A floor scrubber's brush deck hangs on two arms 312 mm long between pivots, and this link runs parallel to them, 40 mm above, to keep the deck level as it drops by up to 70 mm. From the chassis pivot as datum, where the M8 thread of a shoulder screw clamps the link against a 10 mm shoulder, the deck pivot lies 312 mm ahead and needs a flanged plastic bush, 14 mm outside with 6.5 mm of body beyond its flange; one arm moves in the same plane and, between its pivots, reaches 22 mm above its own pivot line; behind its chassis pivot it slopes up, from 17 mm above that line at 6 mm behind to 32 mm at 24 mm behind. The chassis roof lies 16 mm above the datum and reaches 155 mm ahead of it, and the arms swing 0.5° past level as the deck is latched up. Driving the deck into a wall pulls the link with 1.8 kN, the surroundings are wet, and 1,500 are made a year.

Equal length is what keeps the deck level, so the two holes matter most: 312 mm apart, and made in one jig. The rest is a flat bar, laser-cut from 6 mm S235 and zinc-plated against the wet.

The 6 mm plate fits the bush's 6.5 mm body. The bar is 24 mm wide with round ends. At the 14 mm bush hole, the weakest section, 1,800 N / ((24 − 14) × 6) = 30 MPa, far below the steel's 235 MPa.

Width is limited by the arm below and the roof above. At the full drop the two pivot lines close to about 39 mm, which leaves 39 − 22 − 12 = 5 mm between link and arm midway. It is tighter at the chassis end, where the arm's slope swings to 15 mm from the link's pivot and leaves 15 − 12 = 3 mm. The roof leaves 16 − 12 = 4 mm with the deck level. At 0.5° past it the link rises by 155 × sin 0.5° = 1.4 mm under the roof's front edge, which leaves 2.6 mm. The chassis end has a plain 8.4 mm hole, because there the link is clamped to the screw and turns with it.

The part in build123d (millimetres):

```python
"""Level link, drawn in side view: x runs to the rear and y up. The chassis pivot, the brief's datum, is at (-40, 215)."""

from build123d import *

PLATE = 6
BUSH_D = 14
M8_CLEAR = 8.4
LIFT_X = -40
LIFT_Z = 175
LINK_RISE = 40
DECK_PIVOT_X = -352


def flat_bar(shape, holes):
    with BuildPart() as bar:
        with BuildSketch():
            add(shape)
            for point, d in holes:
                with Locations(point):
                    Circle(d / 2, mode=Mode.SUBTRACT)
        extrude(amount=PLATE)
    return bar.part


with BuildSketch() as shape:
    SlotCenterPoint(((LIFT_X + DECK_PIVOT_X) / 2, LIFT_Z + LINK_RISE), (LIFT_X, LIFT_Z + LINK_RISE), 24)

result = flat_bar(shape.face(), [((DECK_PIVOT_X, LIFT_Z + LINK_RISE), BUSH_D), ((LIFT_X, LIFT_Z + LINK_RISE), M8_CLEAR)])
```
